Each pole of a three-pole miniature circuit breaker needs a fixed finger pad at top and bottom, 1,800,000 a year, that caps the seam between its two shells and the slots in front of the wire mouth. With depth from the rail's front face and level from the case's end face, the shells leave a step 2.4 mm down, 18 mm wide, from depth 37.5 to the front at 44; a slot 5.8 mm wide and equally deep from 29 to 38; an 8.4 mm wide opening behind that, to be left free for wire up to 23.5; and a covered pocket 12.5 mm wide from 24.4 to 36.1, between 1.15 and 2.4 mm down. The shells close on it from both sides, a terminal shutter slides beneath with its top 2.8 mm down, and fingers will pull at the pad.

Because the shells close from both sides, the pad can be trapped and needs no fastener. Its wings are 12.2 mm wide and 1 mm thick. Beside the slot, 3.2 mm of each wing (6.1 − 2.9) lies under the shells' 1.15 mm skin, so a pull outward is taken by the case.

It is injection moulded in PA6 V0, flame-retardant because it covers a live terminal. The pad is 17.4 mm wide in the 18 mm pole and 2.3 mm thick, which brings it flush with the case's end. A 5.6 mm tongue fills the slot and covers the seam. Behind it, an 8.2 mm wide block fills the opening and stops at depth 23.7, clear of the wire. The underside stays 0.5 mm above the shutter.

Pad and tongue are hollowed 1.2 mm from below. That leaves walls of 1.1 to 1.3 mm, which cool evenly and don't sink on the visible face.

The model, in build123d:

```python
"""Grip. X is the depth from the rail's front face; Z rises outward from the underside, 2.3 below the case's end face."""

from contextlib import contextmanager
from build123d import *

SHOULDER = 44
DRAFT = 0.6
PLAY = 0.1
GRIP_X = 37.5
TONGUE_X = 30
MOUTH_X = (15.4, 23.5)
MOUTH_W = 8.4
WING_X = (24.5, 36)  # the grip's wings
SHUTTER_Z = 6.1


@contextmanager
def layer(start, end, mode=Mode.ADD, plane=Plane.XY, drafted=True):
    """Extrudes the sketch of its block from start to end. Moulded walls over 3 mm get draft."""
    with BuildSketch(plane.offset(start), mode=Mode.PRIVATE) as sketch:
        yield
    solids = [Solid.extrude(face, plane.z_dir * (end - start)) for face in sketch.sketch.faces()]
    if drafted and abs(end - start) > 3:
        lean = DRAFT if end > start else -DRAFT
        solids = [s.draft(s.faces().filter_by(plane, reverse=True), plane.offset(start), lean) for s in solids]
    add(solids, mode=mode)


def cut(start, end, **how):
    return layer(start, end, Mode.SUBTRACT, **how)


def outline(*points, mode=Mode.ADD):
    face = Face(Wire.make_polygon(points))
    add(face if face.normal_at().Z > 0 else -face, mode=mode)


def rects(*boxes, mode=Mode.ADD):
    for x0, y0, x1, y1 in boxes:
        outline((x0, y0), (x1, y0), (x1, y1), (x0, y1), mode=mode)


cored = True

# Caps the terminal and the seam over it; it is trapped by its wings, and doesn't work the rail catch
with BuildPart() as part:
    with layer(0, 2.3):
        rects((GRIP_X + PLAY, -8.7, SHOULDER + 0.4, 8.7), (TONGUE_X - PLAY, -2.8, 38, 2.8))
    chamfer(part.edges().group_by(Axis.X)[-1].sort_by(Axis.Z)[1:], 0.4)
    with layer(0, 1.7):
        rects((MOUTH_X[1] + 0.2, PLAY - MOUTH_W / 2, TONGUE_X - PLAY, MOUTH_W / 2 - PLAY))
    with layer(0, 1):
        rects((WING_X[0], -SHUTTER_Z, WING_X[1], SHUTTER_Z))
    if cored:
        with cut(0, 1.2):  # hollow below, open at its ends
            rects((38.8, -9, 43.1, 9), (TONGUE_X + 1.2, -1.6, 39, 1.6))

result = part.part
```
